A round lid closes the hub of a pitch joint in an underwater arm and turns with it. The hub has a 184 mm bore, and its face lies 3 mm below the surface of the fork around it. A collar on the hub, from 224 to 228.6 mm in diameter, stands 1.8 mm above that face. Eight M4 threads lie on a 214 mm circle. The fork's opening is 231 mm wide, and nothing may stand above the fork but a port cap: 70 mm across, with a 44 mm spigot 8 mm long and three M3 screws on a 58 mm circle, its centre 56 mm off the axis. Inside is air at up to 0.42 bar over the water; for leak tests the joint is pumped empty, which loads the lid with 1 bar inwards. The yearly need is three.

The lid must lie flush, so only 3 mm is free above the hub's face. Its strength and its seal go inside the bore instead, as a spigot 9 mm long with an O-ring groove.

It is turned from a disc of 6061-T6. A pocket on the mill leaves a skin of 4 mm; under 1 bar this carries about 0.75 x 0.1 x 86² / 4² = 35 MPa. Round the port the full 12 mm stays, because the cap's spigot and its M3 threads need the depth.

The rim reaches out to 228.56 mm, over the hub's collar. It is only 1 mm thick there and clears the collar by 0.2 mm, so the lid seats on the hub's face and nowhere else. The eight screws are countersunk to keep the surface flat.

CAD program (build123d, mm):

```python
"""Pitch cover. Turns with the hub. z = 0 is its outer face, flush with the fork; the hub's face lies at z = -3, and the port towards +x."""

import math
from functools import cache
from typing import NamedTuple
from build123d import *

FIT = 0.02
SLIP = 0.06
EDGE = 0.5  # lead-in on turned edges, and the break on cut edges that a hand meets
GLAND_W = 3.15
GLAND_DEPTH = 2
SEAL_LEAD, LEAD_TURNED, LEAD_MILLED = 0.9, 20, 30  # at each bore that an O-ring enters, standing 0.5 proud: the cone's width, and its angle to the axis
PITCHES = {3: 0.5, 4: 0.7, 5: 0.8, 6: 1, 8: 1.25, 10: 1.5, 12: 1.75, 24: 1.5, 170: 1.5}
CLEARANCE = {3: 3.4, 4: 4.5, 5: 5.5, 6: 6.6, 8: 9, 10: 11, 12: 13.5}  # ISO 273, medium
DRILL_POINT = 118
CHEEK_BEARING = (228.6, 247.65, 9.525)
DRUM_SEAL = (184, 208, 8)
LAND_R = DRUM_SEAL[0] / 2
COVER_R, COVER_T, COVER_BOLT_R, COVER_BOLTS = CHEEK_BEARING[0] / 2, 3, 107, 8
COVER_DEEP = 12
COVER_SKIN = 4
COVER_POCKET_R = 86
COVER_RIM_T, COLLAR_R, COLLAR_GAP = 1, 112, 0.2  # the hub's seal land runs on as a collar under the cover's rim
COVER_MARK, COVER_MARK_X, COVER_MARK_Y = 2, (-25, 0), (18, 13)
PORT_AT = 56
PORT_R = 35
PORT_BORE_R = 22
PORT_BOLT_R = 29
FLIP = Rot(180, 0, 0)


def tan(degrees):
    return math.tan(math.radians(degrees))


def bolt_circle(r, count, z=0, start=0, down=False):
    return [Rot(0, 0, start + k * 360 / count) * Pos(r, 0, z) * (FLIP if down else Pos()) for k in range(count)]


def section(outline, edge=EDGE):
    """Half section of a turned piece from corners (r, z). Outer corners get a lead-in; a third number is another chamfer, or a radius if negative."""
    corners = [Vector(p[0], p[1]) for p in outline]
    sense = sum(a.cross(b).Z for a, b in zip(corners, corners[1:] + corners[:1]))
    with BuildSketch(mode=Mode.PRIVATE) as sketch:
        Polygon(*(corners if sense > 0 else corners[::-1]), align=None)
        for k, at in enumerate(corners):
            come, go = at - corners[k - 1], corners[(k + 1) % len(corners)] - at
            outer = come.normalized().cross(go.normalized()).Z * math.copysign(1, sense) > 0.99 and at.X > 0
            size = outline[k][2] if len(outline[k]) > 2 else edge * outer
            if size:
                corner = sketch.vertices().sort_by_distance(at)[0]
                chamfer(corner, size) if size > 0 else fillet(corner, -size)
    return Plane.XZ * sketch.sketch


def spigot(r, z0, z1, seal_z=None, play=SLIP):
    """Corners of a spigot for a bore of radius r, with its O-ring groove."""
    mid, half = (z0 + z1) / 2 if seal_z is None else seal_z, math.copysign(GLAND_W / 2, z1 - z0)
    return [(r - play, z0), (r - play, mid - half, 0), (r - GLAND_DEPTH, mid - half), (r - GLAND_DEPTH, mid + half), (r - play, mid + half, 0), (r - play, z1)]


def seal_lead(r, z, way, angle=LEAD_TURNED):
    """Corners of an O-ring's lead-in, from the face z into a bore of radius r, which runs that way along z."""
    return [(r + SEAL_LEAD, z, 0), (r, z + way * SEAL_LEAD / tan(angle), 0)]


class Holes(NamedTuple):
    """Holes of one size. Each place lies on the face, with z pointing out of it."""
    at: list
    d: float
    depth: float
    kind: str = "drill"  # or "tap", "ream", "flat" (with a flat floor)
    blind: bool = False
    head: tuple = (0, 0)  # counterbore: diameter, depth
    sink: float = 0  # diameter of a 90 degree countersink
    sealed: bool = False  # it has an O-ring's lead-in

    @property
    def pilot(self):
        """Diameter and full depth of the drilled hole."""
        if self.kind == "tap":
            return round(self.d - PITCHES[self.d] + 0.001, 1), self.depth + 2 * PITCHES[self.d]
        return (math.floor(10 * self.d - 1) / 10, self.depth + 0.7) if self.kind == "ream" else (self.d, self.depth)


def clear(at, m, depth, head=(0, 0), sunk=None):
    """Clearance holes; sunk: how far a countersunk head (ISO 10642) lies under the face."""
    return Holes(at, CLEARANCE[m], depth, head=head, sink=0 if sunk is None else 2.24 * m + 2 * sunk)


def tapped(at, m, depth, blind=True):
    return Holes(at, m, depth, "tap", blind)


@cache
def hole_room(holes):
    r, (pilot, deep), (head, seat) = holes.d / 2, holes.pilot, holes.head
    mouth = [(head / 2, 0), (head / 2, -seat), (r, -seat)] if head else [(holes.sink / 2, 0), (r, r - holes.sink / 2)] if holes.sink else [(r, 0)]
    if holes.sealed:
        mouth = seal_lead(r, 0, -1, LEAD_MILLED)
    floor = [(0, -holes.depth)]
    if holes.blind:
        floor = [(pilot / 2, -holes.depth), (pilot / 2, -deep), (0, -deep - pilot / 2 / tan(DRILL_POINT / 2))]
    with BuildPart(mode=Mode.PRIVATE) as room:
        revolve(section(list(dict.fromkeys([(0, 0), *mouth, (r, -holes.depth), *floor])), 0), Axis.Z)
    return room.part


def drill(patterns):
    """Cuts the hole patterns into the part that is being built."""
    for holes in patterns:
        room = hole_room(holes._replace(at=None))
        with Locations(*holes.at):
            add(room, mode=Mode.SUBTRACT)


def within(frame, places):
    return [frame * at for at in places]


COVER_BOLT_AT = bolt_circle(COVER_BOLT_R, COVER_BOLTS)
COVER = [(0, 0), (COVER_R - FIT, 0, 0.3), (COVER_R - FIT, -COVER_RIM_T, 0.2), (COLLAR_R - COLLAR_GAP, -COVER_RIM_T), (COLLAR_R - COLLAR_GAP, -COVER_T), *spigot(LAND_R, -COVER_T, -COVER_DEEP), (0, -COVER_DEEP)]
PORT_BOLT_AT = bolt_circle(PORT_BOLT_R, 3, start=60)
COVER_HOLES = [clear(COVER_BOLT_AT, 4, COVER_T, sunk=0), tapped(within(Pos(PORT_AT, 0), PORT_BOLT_AT), 3, 6),
               Holes([Pos(x, side * y) for x, y in zip(COVER_MARK_X, COVER_MARK_Y) for side in (-1, 1)], COVER_MARK, COVER_SKIN / 2, "flat")]
COVER_PORT = Holes([Pos(PORT_AT, 0)], 2 * PORT_BORE_R, COVER_DEEP, "flat", sealed=True)


def cover_pocket():
    with BuildSketch(mode=Mode.PRIVATE) as pocket:
        Circle(COVER_POCKET_R)
        with Locations((PORT_AT, 0)):
            Circle(PORT_R, mode=Mode.SUBTRACT)
        fillet([v for v in pocket.vertices() if abs(v.Y) > 1], 8.5)
    return pocket.sketch


with BuildPart() as cover:
    revolve(section(COVER), Axis.Z)
    extrude(Pos(0, 0, -COVER_DEEP) * cover_pocket(), COVER_DEEP - COVER_SKIN, mode=Mode.SUBTRACT)
    drill([*COVER_HOLES, COVER_PORT])

result = cover.part
```
